Two large covers close the sides of a robot's lower arm, and each needs a seal against coolant, also under water for a short time. The right cover mirrors the left. That is 6,000 seals a year.

Coordinates in the plane of the joint, x forward and z up, from the shoulder axis. The outline runs tangent round (0, 0) R60, (0, 345) R53, two R240 arcs at the back about (148, 116) and (148, 214), and two hollow R200 arcs in front about (209, 156) and (209, 200). The cover's rim is about 2.8 mm wide, the arm's wall 4.5 mm.

Metal bosses, 7 mm across, hold the faces 1.3 mm apart at x, z: 25, 300; 1, 164; 30, 53; −61, 9; −84, 164; −51, 338. An M4 screw passes through each. The seal should stay on the cover when it comes off.

The joint is long and its cover thin, so the seal must close under little force. I use 2 mm closed-cell foam with adhesive on one face. In the 1.3 mm gap it is squeezed by 35%. Closed cells take up no coolant.

The band is 4 mm wide from the outline inward: it covers the whole rim and stays on the arm's wall. At each boss it widens into an eye with a 7 mm hole and 2.2 mm of foam round it. That matters because water can follow the screw through the cover, and the eye stops it there.

It is cut on a steel-rule die, which is cheap and follows any outline. The outline has no line of symmetry, so half the sheets go under the die turned over, to put the adhesive on the right face for each cover.

The part in CadQuery (millimetres):

```python
"""Lower arm gasket."""

import math
import cadquery as cq

LOWER_LENGTH = 345
GASKET = 2
GASKET_LAND = 4
GASKET_STOP = {3: 6, 4: 7}  # a boss round each screw sets the gap


def outline(circles, inset=0):
    """A closed wire that runs anticlockwise round circles (x, y, radius); a negative radius is a hollow curve."""
    arcs = [(x, y, r - inset) for x, y, r in circles]
    lines = []
    for (ax, ay, ra), (bx, by, rb) in zip(arcs, arcs[1:] + arcs[:1]):
        turn = math.atan2(by - ay, bx - ax) - math.acos((ra - rb) / math.hypot(bx - ax, by - ay))
        nx, ny = math.cos(turn), math.sin(turn)
        lines.append(((ax + nx * ra, ay + ny * ra), (bx + nx * rb, by + ny * rb)))
    wire = cq.Workplane("XY").moveTo(*lines[0][0])
    for (_, q), (following, _) in zip(lines, lines[1:] + lines[:1]):
        wire = wire.lineTo(*q).tangentArcPoint(following, relative=False)
    return wire.close()


LOWER_OUTLINE = [(0, 0, 60), (209, 156, -200), (209, 200, -200), (0, LOWER_LENGTH, 53), (148, 214, 240), (148, 116, 240)]
LOWER_COVER_SPOTS = [(25, 300, -25), (1, 164, 0), (30, 53, 30), (-61, 9, 203), (-84, 164, 180), (-51, 338, 157)]  # x, z, way to the rim
outer = outline(LOWER_OUTLINE).extrude(GASKET)
inner = outline(LOWER_OUTLINE, GASKET_LAND).extrude(GASKET)
spots = LOWER_COVER_SPOTS
m = 4

eye = GASKET_STOP[m] / 2 + 2.2
boss = outline([(0, 0, eye), (12, 0, eye + 1)]).extrude(GASKET)

piece = outer.cut(inner)
for x, y, toward in spots:
    piece = piece.union(boss.rotate((0, 0, 0), (0, 0, 1), toward).translate((x, y, 0)))
piece = piece.intersect(outer)

holes = (
    cq.Workplane("XY")
    .pushPoints([(x, y) for x, y, _ in spots])
    .circle(GASKET_STOP[m] / 2)
    .extrude(GASKET)
)

result = piece.cut(holes)
```
